Three shafts run one inside another along a robot's forearm; this is the middle one, 1,130 mm long. From its rear end, a belt pulley sits at 0 to 24 mm, a needle bearing for a 30 mm journal at 29 to 49, and a steadying bush of 30 mm bore at 540 to 570. An oil seal for 30 mm runs at 1,071 to 1,078, a 6006 ball bearing sits at 1,097 to 1,110, and a mitre gear of 30 mm bore at 1,110 to 1,130. The outer shaft's bore is 36.4 mm, and this shaft enters it from the front. A 15 mm shaft turns inside, in a 15 × 21 × 14 needle cup at each end, with a 5 mm wide oil seal behind the front one, and in two rubber-mounted bushes 20.8 mm across. Its needle thrust bearings, 28 mm across and 4 thick with their washers, bear on both end faces of this shaft. The load is up to 44 N m at 2,400 rpm. Yearly need: 300.

Torque is not the problem here. At the weakest section, the 27.2 mm relief beside the front spline, 44 N m gives 17 MPa. The problem is fitting between two other shafts and running true over more than a metre.

Drawn C45 tube suits that: 31 mm outside and 20.4 in the bore, so the rubber bushes go in with a squeeze. It is cut to length, faced square for the thrust bearings, and needs little other turning. The rear 580 mm are ground to 30 mm, which lets that part slide through the steadying bush from the front; the stretch ahead stays at 31. The ball bearing's seat is ground slightly over 30 mm for a press fit.

Both ends of the bore open to just under 21 mm for the needle cups, 14 mm deep at the rear and 20 at the front, where the seal goes in too.

Pulley and gear sit on hobbed splines, as a keyway would cut deep into a 4.5 mm wall. Journals and seal land are hardened and ground.

The part in FreeCAD (millimetres):

```python
"""Middle drive shaft, along z: the elbow is at z = 0, the shaft's rear end at z = -175 and its front end at z = 955."""

import FreeCAD as App
import Part
from FreeCAD import Vector

ARM_LENGTH = 1200
LEAD_IN = 0.5
O, Z = Vector(0, 0, 0), Vector(0, 0, 1)
OUT_RECESS_DEPTH = 5
FORK_REAR = -300  # from the wrist centre
CROSS_X = -208  # cross shafts: 26 belt teeth from the wrist centre
SMALL_GEAR_BACK, LARGE_GEAR_BACK = 33, 57  # from the mitre gears' apex
SEALS = {15: (21, 5)}  # by their shaft: outside, width
TIGHT = 0.015  # seats of ball bearings
CUP_GRIP, JOURNAL = 0.018, -0.004  # drawn cup needle bearings: bores N6, journals h5; no hub is pressed on over a cup
CUP_WIDTH = 14
THRUST_STACK = (1, 2, 1)  # washer, needle cage, washer
SPLINE_MODULE = 0.6
SPLINE_TEETH = {30: 48}
SPLINE_ROOT = {d: d - 4.5 * SPLINE_MODULE for d in SPLINE_TEETH}
BELT_X = {4: -134, 5: -163}  # belt planes behind the elbow
CUP_SEAT = CUP_WIDTH + SEALS[15][1] + 1  # a cup and an oil seal, in each bore that opens on the gears' oil

HOB_ROOM = 8
NECK_END = CROSS_X - FORK_REAR + OUT_RECESS_DEPTH
APEX_X = ARM_LENGTH + CROSS_X
MIDDLE_END = BELT_X[5] - 12
MIDDLE_NOSE = SMALL_GEAR_BACK + sum(THRUST_STACK)
MIDDLE_STEADY_X = 365
MIDDLE_STEADY_LONG = 30


def spline_outline(d, z):
    """A splined shaft's section with a gap on +x; the flanks are straight"""
    root, tip = SPLINE_ROOT[d] / 2, d / 2 + 0.05
    flank = [Vector(root, 0.25 * SPLINE_MODULE, z), Vector(tip, 1.44 * SPLINE_MODULE, z)]
    gap = [Vector(p.x, -p.y, z) for p in flank[::-1]] + flank
    corners = []
    for k in range(SPLINE_TEETH[d]):
        turn = App.Rotation(Z, k * 360 / SPLINE_TEETH[d])
        corners += [turn.multVec(p) for p in gap]
    return Part.Face(Part.makePolygon(corners + corners[:1]))


front_end = APEX_X - MIDDLE_NOSE
steady_end = MIDDLE_STEADY_X + MIDDLE_STEADY_LONG + 10
neck_start = APEX_X - NECK_END - 4
rear_relief = BELT_X[4] - 14 - HOB_ROOM
front_relief = APEX_X - LARGE_GEAR_BACK
splines = [(30, MIDDLE_END, rear_relief), (30, front_relief + HOB_ROOM, front_end)]

journal = (30 + JOURNAL) / 2
body = 31 / 2
seat = (30 + TIGHT) / 2
relief = (SPLINE_ROOT[30] - 0.1) / 2
cup = (21 - CUP_GRIP) / 2
bore = 20.4 / 2

# half section, (radius, z)
corners = [
    (journal - LEAD_IN, MIDDLE_END),
    (journal, MIDDLE_END + LEAD_IN),
    (journal, rear_relief),
    (relief, rear_relief),
    (relief, rear_relief + HOB_ROOM),
    (journal, rear_relief + HOB_ROOM),
    (journal, steady_end),
    (body - LEAD_IN, steady_end),
    (body, steady_end + LEAD_IN),
    (body, neck_start),
    (seat, neck_start),
    (seat, front_relief),
    (relief, front_relief),
    (relief, front_relief + HOB_ROOM),
    (journal, front_relief + HOB_ROOM),
    (journal, front_end - LEAD_IN),
    (journal - LEAD_IN, front_end),
    (cup, front_end),
    (cup, front_end - CUP_SEAT),
    (bore, front_end - CUP_SEAT),
    (bore, MIDDLE_END + CUP_WIDTH),
    (cup, MIDDLE_END + CUP_WIDTH),
    (cup, MIDDLE_END),
]
section = Part.Face(Part.makePolygon([Vector(r, 0, z) for r, z in corners + corners[:1]]))
piece = section.revolve(O, Z, 360)

for d, start, end in splines:
    toothed = spline_outline(d, start).extrude(Z * (end - start))
    gaps = Part.makeCylinder(d / 2 + 1, end - start, Vector(0, 0, start)).cut(toothed)
    piece = piece.cut(gaps)

result = piece
Part.show(result)
```
